Every joint of a folding boat ladder turns on the same pin, six per ladder and 120,000 a year. In each joint a 22 mm tube with a 1.5 or 2 mm wall and an 8 mm cross hole sits centred between two cheeks that measure 30 mm over their outside faces, with holes of 8 to 8.2 mm. The worst joint pulls a 2 mm tube sideways on the pin with 4 kN, and its cheeks are 3 mm thick. A 1.6 mm washer with a 6.4 mm bore and an M6 locknut, 7 mm high, go on the inboard end. The joint has to stay free however hard the nut is tightened, and no thread may rub in a hole. Salt water all the time.

A plain shank of 7.9 mm fills the 8 mm holes with 0.1 mm of play. It is as long as the cheeks are wide, 30 mm, and then steps down to M6. The washer, with its 6.4 mm bore, seats on that shoulder, so the nut tightens against the bolt and not against the cheeks.

Each end of the shank carries half the load in shear: 4,000 / 2 / 49 mm² = 41 MPa. Bending adds more, about 145 MPa, since the tube's walls push some 3.5 mm inside the middle of the cheeks. Cold-headed 316 has ample strength for both, and at 120,000 a year heading and thread rolling waste little metal.

The bolt is 40 mm long under its head: 30 for the cheeks, 1.6 for the washer and 7 for the nut leave 1.4 mm showing. The hexagon head is 11 mm across flats and 4.5 mm high.

The part in CadQuery (millimetres):

```python
"""Pivot bolt."""

import cadquery as cq

GRIP = 30  # over the cheeks of brackets and hinges alike
SHANK_D = 7.9
BOLT_D = 6
BOLT_L = 40
BOLT_ACROSS = 11
BOLT_HEAD = 4.5
BOLT_POINT = 0.6


def hexagon(across, height):
    prism = (
        cq.Workplane("XY")
        .transformed(rotate=(0, 0, 30))
        .polygon(6, across, circumscribed=True)
        .extrude(height)
    )
    return (
        cq.Workplane("XY")
        .circle(0.58 * across)
        .extrude(height)
        .edges("%CIRCLE")
        .chamfer(0.07 * across)
        .intersect(prism)
    )


shank = cq.Workplane("XY").circle(SHANK_D / 2).extrude(-GRIP)
thread = cq.Workplane("XY").circle(BOLT_D / 2).extrude(-BOLT_L)

bolt = (
    hexagon(BOLT_ACROSS, BOLT_HEAD)
    .union(shank)
    .union(thread)
    .faces("<Z")
    .edges()
    .chamfer(BOLT_POINT)
)

result = bolt
```
